Two of these parts hold the lower 25 mm pin of a lift cylinder at the foot of a column, where the cylinder pulls upward and 30 to 37 degrees to the rear with up to 8.5 kN. The pin lies 110 mm behind the axis of the 139.7 mm column tube and 38 mm above its foot plate; the cylinder's eye needs a 63.5 mm gap between the pair, an M8 keeper bolt sits 34 mm from the pin, 35 degrees above the horizontal toward the column, and 18 mm screw heads stand on the plate 57.5 mm to each side of the middle. Expect salt spray and a yearly need of 600.

The pull is both upward and rearward, so I weld each lug to two surfaces: about 66 mm along the foot plate and 85 mm up the column. Welded to the plate alone, it would try to peel off at its front edge.

Plate of 12.7 mm S355 puts the outer face 44.5 mm from the middle, 4 mm short of the screw heads. Half of 8.5 kN on a 25 mm pin in that thickness is 13 MPa, so strength is not the limit.

The outline is laser-cut. A 26 mm radius leaves at least 13 mm of metal round the bore, and the top edge slopes up to the column and takes in the keeper's tapped hole. The corner between the two welded edges is cut off by 8 mm to clear the weld that runs round the column.

The bore is reamed with lead-ins at both ends, so the same part goes on either side.

CAD program (OpenSCAD, mm):

```openscad
// Foot lug. Takes the cylinder's lower pin.
//
// The origin lies on the pin's axis, on one face of the lug; x points to the column, y up, z through the thickness.
// FOOT_PIN gives the pin's place from the column's axis and from the underside of the foot plate, which is T16 thick.

$fn = 96;

T12 = 12.7;
T16 = 15.88;
PIN_D = 25;
LEAD_IN = 0.5;
FORK_GAP = 63.5;
KEEPER_REACH = 34;
COLUMN_D = 139.7;
FOOT_PIN = [-110, 54];
FOOT_KEEPER = 35;

eps = 0.01;

wall = -FOOT_PIN[0] - sqrt(pow(COLUMN_D, 2) - pow(FORK_GAP, 2)) / 2;
floor_y = T16 - FOOT_PIN[1];

back = -26;
shoulder = 18;
top = 55;
corner_r = 26;

function polar(r, angle) = [r * cos(angle), r * sin(angle)];

// The lug's side view, with the corner at the back rounded.
module outline() {
    slope = atan2(top - shoulder, wall - back);
    centre = [back + corner_r, shoulder - corner_r * tan((90 - slope) / 2)];
    steps = 24;
    polygon([
        [back, floor_y],
        [wall - 8, floor_y],
        [wall, floor_y + 8],
        [wall, top],
        for (i = [0 : steps])
            centre + polar(corner_r, 90 + slope + (90 - slope) * i / steps)
    ]);
}

// A reamed through hole with a lead-in at both ends.
module seat(d, depth) {
    r = d / 2;
    rotate_extrude()
        polygon([
            [0, -1],
            [r + LEAD_IN + 1, -1],
            [r, LEAD_IN],
            [r, depth - LEAD_IN],
            [r + LEAD_IN + 1, depth + 1],
            [0, depth + 1]
        ]);
}

difference() {
    linear_extrude(T12) outline();
    seat(PIN_D, T12);
    translate(concat(polar(KEEPER_REACH, FOOT_KEEPER), [-eps]))
        cylinder(d = 8, h = T12 + 2 * eps);
}
```
